- A short link that keeps a gripper finger nearly parallel as it closes. Each gripper has two, so 300 a year.
- Pivot centres: 20.8 mm apart, axes parallel.
- At one end it meets the palm, at the other a lug on the finger. Both are 3.3 mm thick at the same level, with round ends of 3.7 mm radius.
- Both neighbours are bored 2.95 mm, to run on 2.9 × 13 mm tapping screws.
- The link swings about 77° on the palm.
- Force along it: up to 110 N, if the servo stalls wide open with only this finger blocked.
- Play at the pivots shows up several times larger at the finger tip.
- Dry indoor use; pupils will force it by hand.

Play is the concern here, more than strength. A link lying on one side of its neighbours would tilt on its screws, so this one straddles both. Each end is a fork with two 3.3 mm ears and a 3.6 mm gap, leaving 0.15 mm on each side of the lug.

The ears have 2.3 mm pilot holes. Each screw cuts its thread in both ears and turns in the neighbour's bore. The link is 10.2 mm deep, so a 13 mm screw stands out 2.8 mm below it, and a pointed one can prick the pupils' hands. The next shorter size, 9.5 mm, would end inside the lower ear, so the 13 mm screws are ordered with flat ends (type F). These ends are about 2 mm across and still enter the 2.3 mm pilots.

The slots reach 4.8 mm from each pivot centre, past the 3.7 mm lug ends. Between them stays a solid bar 4 mm wide and 10.2 mm deep. The weakest place is where the two ears leave the bar: 110 N on 2 × 3.3 × 4 mm is about 4 MPa.

It is printed solid in PLA and on edge, so that the forks' running faces stand upright and come out smooth. The pilot holes lie sideways in that position and are drilled round.

The model, in CadQuery:

```python
"""Guide link. Forked at both ends; the palm's pivot is at the origin."""

import cadquery as cq

PIVOT_PILOT = 2.3  # for ST2.9 x 13 screws with flat ends (type F), as they stand out below
LAYER, EAR_T, PALM_TOP, FORK_GAP = 3.3, 3.3, 5, 0.15
MID_LOW = PALM_TOP - LAYER
STACK_LOW, STACK_TOP = MID_LOW - FORK_GAP - EAR_T, PALM_TOP + FORK_GAP + EAR_T
STACK = STACK_TOP - STACK_LOW
LINK_L = 20.8
EYE_R = 3.7
LINK_EYE_R = 4
LINK_W = 4
PIVOTS = [(0, 0), (LINK_L, 0)]

base = cq.Workplane("XY", origin=(0, 0, STACK_LOW))
link = (
    base.center(LINK_L / 2, 0).rect(LINK_L, LINK_W).extrude(STACK)
    .union(base.circle(EYE_R).extrude(STACK))
    .union(base.center(LINK_L, 0).circle(LINK_EYE_R).extrude(STACK))
)

forks = (
    cq.Workplane("XY", origin=(0, 0, MID_LOW - FORK_GAP))
    .pushPoints(PIVOTS)
    .box(2 * (LINK_EYE_R + 0.8), 3 * LINK_EYE_R, LAYER + 2 * FORK_GAP, centered=(True, True, False))
)
link = link.cut(forks)

link = (
    link.faces(">Z").workplane(origin=(0, 0, STACK_TOP))
    .pushPoints(PIVOTS)
    .hole(PIVOT_PILOT)
)

result = link
```
